Two thermostats in a power supply sense the temperature of a case wall and must be held flat against it through heat paste. One part has to press both, held by a clamp that is already there.

- Datum: the clamp screw's axis (M3) and the outer face of the silicone caps, 0.45 thick under load, on the two power devices that the clamp bar squeezes. The part lies between devices and bar.
- The bar is 14 wide. At each end a tab 7.9 wide and 1.52 thick points to the wall, its outer face 21.6 from the screw; the bend inside it starts at 19.3.
- The thermostats' top faces are 10 x 10, centred 27.5 either side of the screw and 1.5 below it, and lie 2.9 nearer the wall than the datum plane.
- Force on each: at least 4 N, kept for the product's life at up to 95 °C.
- Quantity: 100,000 a year.

The part must reach past the clamp at both ends and keep its force when hot, so it is a two-armed leaf in hard 301 stainless strip, 0.3 thick, stamped and bent in a progressive die.

The flat middle is 46 long and 14 wide, with a 3.4 hole for the screw. The bar's tabs pass through two windows of 3 x 8.3, which keep the leaf in line while the screw turns.

Beyond the flat, each arm drops at 30° by the 2.9 needed and turns up again, so a rounded foot rather than a cut edge touches the thermostat, 28.9 from the screw. Inside radii are 1.5, five thicknesses, with the bends across the grain because hard strip cracks in tighter ones.

The arms are bent 5° further than they sit, which gives 0.5 of deflection and an estimated 5 N. The weakest place is beside the window, where 5.7 of width remains: 5 N x 10 mm, from the foot to the window's inner edge, / (5.7 x 0.3² / 6) is about 585 MPa, well inside what hard strip takes.

The part in OpenSCAD (millimetres):

```openscad
// Thermostat spring. The clamp bar's tabs pass through its windows and keep it in line.
// Drawn as it sits, pressed on the thermostats. Make it with the arms dropping at 35°, not 30°.

$fn = 96;

M3_CLEAR = 3.4;
WALL = 1.52;
CORNER_R = 0.8;
BOSS_H = 1.5;
DEVICE = [15.9, 21, 5];
DEVICE_SPREAD = 23;
CAP_T = 0.5;
CAP_SQUEEZE = 0.05;
CLAMP_W = 14;
CLAMP_T = 1.52;
CLAMP_TAB_W = CLAMP_W - 4 * CLAMP_T;
CLAMP_TAB_R = CLAMP_T / 2;
CLAMP_PLAY = 0.1;
CLAMP_SPAN = DEVICE_SPREAD + DEVICE[0] + 2 * (CAP_T + CLAMP_PLAY + CLAMP_T);
DEVICE_SEAT = WALL + BOSS_H + CAP_T - CAP_SQUEEZE;
CLAMP_SEAT = DEVICE_SEAT + DEVICE[2] + CAP_T - CAP_SQUEEZE;
THERMOSTAT = [10, 10, 4.5];
SPRING_T = 0.3;
SPRING_R = 1.5;
SPRING_FLAT = 46;
SPRING_TOE = 2;
SPRING_ANGLE = 30;
SPRING_WINDOW = [3, CLAMP_TAB_W + 0.4, 0.4];  // length, width, corner radius
SPRING_WINDOW_SPREAD = CLAMP_SPAN - CLAMP_T - CLAMP_TAB_R;
SPRING_MID_R = SPRING_R + SPRING_T / 2;
SPRING_DROP = CLAMP_SEAT - WALL - THERMOSTAT[2];
SPRING_ARM = (SPRING_DROP - 2 * SPRING_MID_R * (1 - cos(SPRING_ANGLE))) / sin(SPRING_ANGLE);

ARC_STEPS = 16;
eps = 0.01;

function polar(r, a) = r * [cos(a), sin(a)];

// Centres of the bends, and the middle of the toe's end
knee = [SPRING_FLAT / 2, SPRING_T / 2 - SPRING_MID_R];
foot = knee + polar(2 * SPRING_MID_R, 90 - SPRING_ANGLE) + polar(SPRING_ARM, -SPRING_ANGLE);
toe = foot + polar(SPRING_MID_R, SPRING_ANGLE - 90) + polar(SPRING_TOE, SPRING_ANGLE);

// Right half of the sheet's line, at a distance d above its middle
function half_line(d) = concat(
    [for (i = [0 : ARC_STEPS])
        knee + polar(SPRING_MID_R + d, 90 - SPRING_ANGLE * i / ARC_STEPS)],
    [for (i = [0 : ARC_STEPS])
        foot + polar(SPRING_MID_R - d, -90 - SPRING_ANGLE + 2 * SPRING_ANGLE * i / ARC_STEPS)],
    [toe + polar(d, 90 + SPRING_ANGLE)]
);

function reversed(points) = [for (i = [len(points) - 1 : -1 : 0]) points[i]];
function mirrored(points) = [for (p = points) [-p[0], p[1]]];

module profile() {
    top = half_line(SPRING_T / 2);
    bottom = half_line(-SPRING_T / 2);
    polygon(concat(
        reversed(mirrored(top)), top,
        reversed(bottom), mirrored(bottom)
    ));
}

// Rounds the corners of the sheet's outline, at the ends of the toes
module cut_corners() {
    for (mx = [0, 1], my = [0, 1])
        mirror([mx, 0, 0]) mirror([0, my, 0])
            translate([toe[0], 0, toe[1]])
                rotate([0, -SPRING_ANGLE, 0])
                    linear_extrude(SPRING_T + 2 * eps, center = true)
                        translate([-CORNER_R, CLAMP_W / 2 - CORNER_R])
                            difference() {
                                square(CORNER_R + eps);
                                circle(CORNER_R);
                            }
}

module window() {
    offset(r = SPRING_WINDOW[2])
        square([SPRING_WINDOW[0] - 2 * SPRING_WINDOW[2],
                SPRING_WINDOW[1] - 2 * SPRING_WINDOW[2]], center = true);
}

module spring() {
    difference() {
        rotate([90, 0, 0])
            linear_extrude(CLAMP_W, center = true)
                profile();
        cut_corners();
        translate([0, 0, -eps])
            linear_extrude(SPRING_T + 2 * eps) {
                circle(M3_CLEAR / 2);
                for (side = [-1, 1])
                    translate([side * SPRING_WINDOW_SPREAD / 2, 0])
                        window();
            }
    }
}

spring();
```
